The hull of our sewer crawler is a sealed box with an inspection port in its deck, over the drive motors. Please design the cover for that port.

The origin is the port's centre on the deck's top face, x along the hull. The port is 22 mm in x and 34 mm in y, with 6 mm corners. Six M3 threads, 4.4 mm deep, lie at x = ±17 and y = −22, 0 and 22. A rubber sheet gasket goes between, 0.65 mm thick when squeezed.

The hull holds 0.8 bar of gas. If that is lost at 10 m depth, 1 bar of water presses from outside. Cables sweep over the deck when the lift folds, so stay under 10 mm high, with nothing to snag them. A cable gland starts at x = 28. We build 200 a year.

Flat 5052 sheet, laser-cut and countersunk, is enough for a cover this small.

The outline is 44 × 56 mm, which gives an 11 mm land round the port and at least 4.3 mm of gasket between port and screw holes. It ends 6 mm short of the gland.

Thickness is 3 mm. Taken as a strip spanning 34 mm between the screw rows, it sags about 0.01 mm at 0.8 bar, so the gasket stays squeezed, and the stress is below 10 MPa. The sheet also swallows the M3 countersinks, which are 1.7 mm deep, so the heads lie flush and cables slide over them. The top ends 3.65 mm above the deck.

Gas pressure out to the screw lines is 0.08 × 34 × 44 = 120 N, or 20 N a screw.

CAD program (build123d, mm):

```python
"""Hatch. z = 0 is its underside, which lies 0.65 mm above the deck's top face, on the squeezed gasket."""

from build123d import *

SIDES = (-1, 1)  # the two ways along x
CLEAR = {2: 2.4, 2.5: 2.9, 3: 3.4, 4: 4.5, 5: 5.5, 6: 6.6}  # ISO 273 clearance holes
SUNK_HEAD = 2.24  # ISO 10642 head diameter, in thread diameters
HATCH_L = 44
HATCH_W = 56
HATCH_T = 3
HATCH_SCREWS = [(s * 17, y) for s in SIDES for y in (-22, 0, 22)]
DOWN = (Align.CENTER, Align.CENTER, Align.MAX)


def sink(d, depth):
    Cylinder(d / 2, depth, align=DOWN, mode=Mode.SUBTRACT)


def mouth(d, lead):
    Cone(d / 2, d / 2 + lead, lead, align=DOWN, mode=Mode.SUBTRACT)


def countersunk(d, through):
    sink(CLEAR[d], through)
    mouth(CLEAR[d], (SUNK_HEAD * d - CLEAR[d]) / 2)


with BuildPart() as hatch:
    with BuildSketch():
        RectangleRounded(HATCH_L, HATCH_W, 3)
    extrude(amount=HATCH_T)
    with Locations(*[(x, y, HATCH_T) for x, y in HATCH_SCREWS]):
        countersunk(3, HATCH_T)

result = hatch.part
```
